A tipping target pod turns on a fixed spigot. One small part must keep the pod's sleeve from sliding off and hold the pod upright until a water pistol hits it.

Measure outward from the pod's middle, along the spigot. The sleeve ends at 18.0, where it is 10.8 mm across inside and 17 outside, and wants 0.2 mm of play. The spigot runs on to 20.7; its end is 10.6 mm across, with a flat 4 mm above the axis and a 2.4 mm pilot hole, 8.5 deep, for a 2.9 x 9.5 tapping screw. In the pod's base, from 18.5 mm below the axis, a ridge with 45 degree flanks crests at 17.5. The rib that it stands on has its face at 15.9 there. The base leaves 24.5 mm of room below the axis.

The pod leans back with 26 N·mm, and its greased seal and spigot drag with about 20. A shot of 0.3 N on the target, 137 mm above the axis, adds 41 and must trip it. It gets wet and is reset thousands of times. Quantity: 200,000 a year.

The catch has to hold more than 26 N·mm. A hit makes that 67, of which the drag takes 20, so the catch must give way below 47. A leaf moulded onto the stop does that without a separate spring. Acetal suits it, since it flexes repeatedly and slides well.

The body is a 16 mm disc, 4.5 thick. A 2.5 mm deep pocket with a flat fits the spigot's end, so the leaf always points down, and one screw holds it. The disc overlaps the sleeve's end and leaves the 0.2 mm of play.

The leaf is 5 mm wide and 0.9 thick. Its 45 degree nose, 20 to 23 mm from the axis, reaches in to 16.1, so the ridge must lift it 1.4 mm. At about 1 N/mm that is 1.4 N, or 30 N·mm at 21.5 mm before friction adds its share. A friction coefficient of 0.15 to 0.2 on the flanks makes it 41 to 45, only just below the 47. Strain at the root is about 1 per cent. The real trip force needs a test.

CAD program (CadQuery, mm):

```python
"""Pod stop. Keyed on the spigot's end, it retains the sleeve. The nose of its leaf stands before a ridge in the pod's base; both have 45 degree flanks.
z = 0 is the disc's inner face, 18.2 from the pod's middle; z points outward along the spigot, and the leaf points down, along -y."""

from math import radians, sqrt, tan
import cadquery as cq

RIB = 1.4
CORE_DRAFT = 0.6
CLEAR_D = 3.2
POD_RIB_X = 15
SLEEVE_END = 18
END_PLAY = 0.2  # at each end of the sleeve
JOURNAL_END = -11
SPIGOT_D = 11.2
SPIGOT_KEY_L = 2.5
SPIGOT_FLAT = 4
STOP_D = 16
STOP_T = 4.5
LEAF_W = 5
LEAF_T = 0.9
CATCH_R = (20, 23)


def taper(length):
    """What a core or a peg loses in diameter over length."""
    return 2 * length * tan(radians(CORE_DRAFT))


def spigot_r(x):
    return (SPIGOT_D - taper(x - JOURNAL_END)) / 2


def spigot_key(play=0):
    """The flatted end on which the pod stop sits."""
    r, flat = spigot_r(SLEEVE_END) + play, SPIGOT_FLAT + play
    x = sqrt(r**2 - flat**2)
    return cq.Workplane("XY").moveTo(-x, flat).threePointArc((0, -r), (x, flat)).close().extrude(SPIGOT_KEY_L)


CATCH_TIP = POD_RIB_X + RIB / 2 + 0.4  # the tip of the leaf's nose, from the pod's middle

drop = SLEEVE_END + END_PLAY - CATCH_TIP
nose = (
    cq.Workplane("XZ", origin=(0, -CATCH_R[0], 0))
    .polyline([(0, -drop - 0.1), (drop + 0.1, 0), (drop + 0.1, LEAF_T / 2), (-drop - 0.1, LEAF_T / 2), (-drop - 0.1, 0)])
    .close()
    .extrude(CATCH_R[1] - CATCH_R[0])
    .edges("<Z")
    .fillet(0.25)
)
leaf = cq.Workplane("XY").box(LEAF_W, CATCH_R[1], LEAF_T, centered=(True, False, False)).translate((0, -CATCH_R[1], 0))
stop = (
    cq.Workplane("XZ")
    .polyline([(0, 0), (STOP_D / 2, 0), ((STOP_D - taper(STOP_T)) / 2, STOP_T), (0, STOP_T)])
    .close()
    .revolve(360, (0, 0, 0), (0, 1, 0))
    .faces(">Z")
    .edges()
    .fillet(0.6)
    .union(leaf)
    .union(nose)
    .cut(spigot_key(0.02))
    .cut(cq.Workplane("XY").circle(CLEAR_D / 2).extrude(STOP_T))
)

result = stop
```
